We need a post that holds the top plate of a 200 g classroom robot above its circuit board, 20,000 a year, four to a robot.

Take the board's top face as datum. The board is 1.6 mm thick with a 2.2 mm hole, and the hole has a tinned land 5.2 mm across on top. Nothing may touch the board outside that land. The plate's underside is 21 mm up. The plate is 2 mm thick with a 2.6 mm hole, and it comes off whenever cells are changed, while the post stays put.

A pupil's pull gives a post up to 5 N sideways at the top, where the plate keeps it upright, or 10 N straight up on one post. The robot is dropped and shaken in indoor use.

The top joint is opened often and the bottom one never, so the post gets a tapped hole above and a stud below. I turn it from 4 mm hexagon brass bar, which cuts freely and gives a spanner its flats. The hexagon measures 4.6 mm over its corners and stays on the 5.2 mm land.

The M2 stud is 5 mm long: 1.6 for the board, 2.8 for a lock nut that won't shake loose, and 0.6 to spare. A 1.5 mm neck runs 1.3 mm down from the shoulder, so the thread ends cleanly inside the board and the shoulder seats flat.

That neck is the weakest section. Held at both ends, the post sees 5 N x 10.5 mm = 53 N mm there, or about 160 MPa, which drawn brass bar takes. The straight pull gives 6 MPa.

The top is threaded 5 mm deep in a hole drilled to 6.6 mm, which leaves room for the tap's point. An M2 x 6 screw through the plate engages 4 mm.

The part in build123d (millimetres):

```python
"""Standoff."""

from build123d import *

DOWN = (Align.CENTER, Align.CENTER, Align.MAX)
M2 = 2
M2_PITCH = 0.4
M2_AF = 4
POST_L, POST_STUD, POST_THREAD, POST_CHAMFER = 21, 5, 5, 0.3
POST_RELIEF, POST_NECK_D, POST_DRILLED = 1.3, 1.5, 6.6

with BuildPart() as post:
    with BuildSketch():
        RegularPolygon(M2_AF / 2, 6, major_radius=False)
    extrude(amount=POST_L)
    Cylinder(M2 / 2, POST_STUD, align=DOWN)
    chamfer(post.edges().sort_by(Axis.Z)[0], POST_CHAMFER)
    with BuildSketch(Plane.XZ):  # thread relief
        with Locations((M2 / 2, 0)):
            Rectangle(M2 - POST_NECK_D, POST_RELIEF, align=(Align.CENTER, Align.MAX))
    revolve(axis=Axis.Z, mode=Mode.SUBTRACT)
    with Locations((0, 0, POST_L)):
        Hole(M2 / 2, POST_THREAD)
        Hole((M2 - M2_PITCH) / 2, POST_DRILLED)

result = post.part
```
